This piece closes the left end of a 1.5 mm stainless tank lid and rests on the tank. Measure from the hinge axis. The tank's side wall is 6 mm thick; its edge lies 10 mm below the axis, runs level to a knee 313 mm in front, then falls at 54° for 264 mm, of which the lid covers the first 211 mm. The lid's sheet starts 8 mm in front of the axis, stands 22 mm above that edge all along, has 3 mm outside bend radii, and ends in a front lip that leans in by 20°. At the rear its lower end turns 12 mm forward, level with the tank's edge. Your outer face is flush with the tank's outside.

A safety lock's tongue sits on the outside, level with the axis and centred 190 mm in front of it, with two M4 screws 36 mm apart. It must hold when someone pulls the locked lid with 250 N. Soap spray inside, polished outside. Forty a year.

The end piece is welded to a 1.5 mm stainless sheet and polished with it, so it is the same: 304, 1.5 mm, laser cut and folded.

Its outline copies the lid's section, with 3 mm corners to match the bends, so the weld follows a flush edge.

A bare 1.5 mm edge would be a poor foot on a 6 mm wall. Two lips, one level and one sloping, therefore turn inward by 20 mm. They cover the wall's thickness, spread the lid's weight, and stiffen the sheet behind the lock.

In the flat blank the two lips would run into each other at the knee. Each stops 4 mm short of it and is mitred, which also leaves room for the brake's tools.

Along the lips the flat sheet ends 3 mm above the tank's edge, where their bends begin. If it ended there all along, soap would get out wherever there is no lip: for 8 mm round the knee, for 3 mm at the front, where the sloping lip ends short of the sheet, and for 12.5 mm at the rear, where the lid's own lip backs only its lower half. At these three places the sheet itself therefore runs down to the tank's edge. Four slits, 0.3 mm wide, part it from the lips' ends so that the lips can fold. They are TIG welded shut after folding and dressed flush.

Two 4.5 mm holes, 172 and 208 mm in front of the axis, take the tongue's screws.

The model, in OpenSCAD:

```openscad
// Left cheek.

$fn = 96;
eps = 0.01;

CLEAR_4 = 4.5;  // clearance hole, ISO 273
TANK_X0 = 165;
TANK_X1 = 915;
TANK_Z1 = 1180;
TANK_W = TANK_X1 - TANK_X0;
KNEE_Y = -345;
SLOPE = 54;
LID_AXIS_Y = -32;
LID_AXIS_Z = 1190;
LID_T = 1.5;
LID_H = 22;
LID_RETURN = 20;
LID_SLOPE_L = 211;
LIP_SLANT = 20;
LID_HEM = 12;  // the lid sheet's own rear lip, which the level side lip stops short of
LIP_GAP = 4;  // the side lips' ends at the knee clear the brake's tools
LIP_SLIT = 0.3;  // parts the lips' ends from the sheet beside them; welded shut after folding
KNUCKLE_D = 16;
LID_SWITCH_Y = -222;
TONGUE_AT = [LID_SWITCH_Y - LID_AXIS_Y, 0];
TONGUE_HOLES = [-18, 18];

LID_KNEE = [KNEE_Y - LID_AXIS_Y, TANK_Z1 - LID_AXIS_Z];

bend = 2 * LID_T;
edge = TANK_W / 2;

// A point of the tank's sloping front, as [y, z].
function down_slope(knee, along, above = 0) =
    knee + along * [-cos(SLOPE), -sin(SLOPE)] + above * [-sin(SLOPE), cos(SLOPE)];

// A point [y, z] so far down the shut lid's front lip.
function on_lip(down) =
    down_slope(LID_KNEE, LID_SLOPE_L - down * sin(LIP_SLANT), LID_H - down * cos(LIP_SLANT));

// The lid's outside about its hinge axis, shut, from the rear lower edge over the top to the front upper edge.
function lid_profile() =
    let (rear = -KNUCKLE_D / 2, low = LID_KNEE[1])
    [[rear, low], [rear, low + LID_H], [LID_KNEE[0] - LID_H * tan(SLOPE / 2), low + LID_H], on_lip(0)];

// The arc of radius r that rounds corner p between its neighbours a and b.
function arc(a, p, b, r) =
    let (
        u = (a - p) / norm(a - p),
        v = (b - p) / norm(b - p),
        half = acos(u * v) / 2,
        centre = p + (u + v) / norm(u + v) * r / sin(half),
        first = p + u * r / tan(half) - centre,
        start = atan2(first[1], first[0]),
        sweep = (180 - 2 * half) * sign(cross(p - a, b - p)),
        steps = ceil($fn * abs(sweep) / 360)
    )
    [for (i = [0 : steps]) centre + r * [cos(start + sweep * i / steps), sin(start + sweep * i / steps)]];

// A closed outline; a third number rounds that corner.
module outline(points) {
    n = len(points);
    flat = [for (p = points) [p[0], p[1]]];
    polygon([
        for (i = [0 : n - 1])
            each len(points[i]) > 2
                ? arc(flat[(i + n - 1) % n], flat[i], flat[(i + 1) % n], points[i][2])
                : [flat[i]]
    ]);
}

// The section of the bent side lip.
module lip() {
    outline([
        [edge - LID_RETURN, 0],
        [edge, 0, 2 * LID_T],
        [edge, 2 * bend],
        [edge - LID_T, 2 * bend],
        [edge - LID_T, LID_T, LID_T],
        [edge - LID_RETURN, LID_T]
    ]);
}

// The corner cut off a lip's end at the knee.
module mitre_cut(side) {
    slant = LID_RETURN * tan(SLOPE / 2) / (LID_RETURN - bend);
    mitre = LIP_GAP + LID_RETURN * tan(SLOPE / 2);
    translate([0, 0, -eps])
        linear_extrude(LID_T + 2 * eps)
            polygon([
                [edge - bend, side * LIP_GAP],
                [edge - bend, side * (LIP_GAP - eps)],
                [edge - LID_RETURN - eps, side * (LIP_GAP - eps)],
                [edge - LID_RETURN - eps, side * (mitre + eps * slant)]
            ]);
}

module right_cheek() {
    profile = lid_profile();
    rear = profile[0];
    start = rear[0] - LID_HEM - 0.5;
    front = LID_SLOPE_L - LID_H * tan(LIP_SLANT) - 2;  // the sloping lip's end, from the knee
    difference() {
        union() {
            translate([edge - LID_T, 0, 0])
                rotate([90, 0, 90])
                    linear_extrude(LID_T)
                        outline([
                            // the sheet reaches the tank's edge at the rear, the front and the knee, where no lip closes it
                            [rear[0], rear[1], bend],
                            for (i = [1 : 3]) [profile[i][0], profile[i][1], bend],
                            on_lip(LID_H / cos(LIP_SLANT)),
                            down_slope(LID_KNEE, front + LIP_SLIT),
                            down_slope(LID_KNEE, front + LIP_SLIT, bend),
                            down_slope(LID_KNEE, LIP_GAP - LIP_SLIT, bend),
                            down_slope(LID_KNEE, LIP_GAP - LIP_SLIT),
                            LID_KNEE,
                            [LID_KNEE[0] + LIP_GAP - LIP_SLIT, rear[1]],
                            [LID_KNEE[0] + LIP_GAP - LIP_SLIT, rear[1] + bend],
                            [start + LIP_SLIT, rear[1] + bend],
                            [start + LIP_SLIT, rear[1]]
                        ]);
            translate([0, start, rear[1]])
                rotate([90, 0, 0])
                    linear_extrude(start - LID_KNEE[0] - LIP_GAP)
                        lip();
            translate([0, down_slope(LID_KNEE, LIP_GAP)[0], down_slope(LID_KNEE, LIP_GAP)[1]])
                rotate([90 + SLOPE, 0, 0])
                    linear_extrude(front - LIP_GAP)
                        lip();
        }
        // the lips are mitred, as they meet in the flat
        translate([0, LID_KNEE[0], LID_KNEE[1]]) {
            mitre_cut(1);
            rotate([SLOPE, 0, 0])
                mitre_cut(-1);
        }
    }
}

difference() {
    mirror([1, 0, 0])
        right_cheek();
    for (y = TONGUE_HOLES)
        translate([-edge - eps, TONGUE_AT[0] + y, TONGUE_AT[1]])
            rotate([0, 90, 0])
                cylinder(d = CLEAR_4, h = LID_T + 2 * eps);
}
```
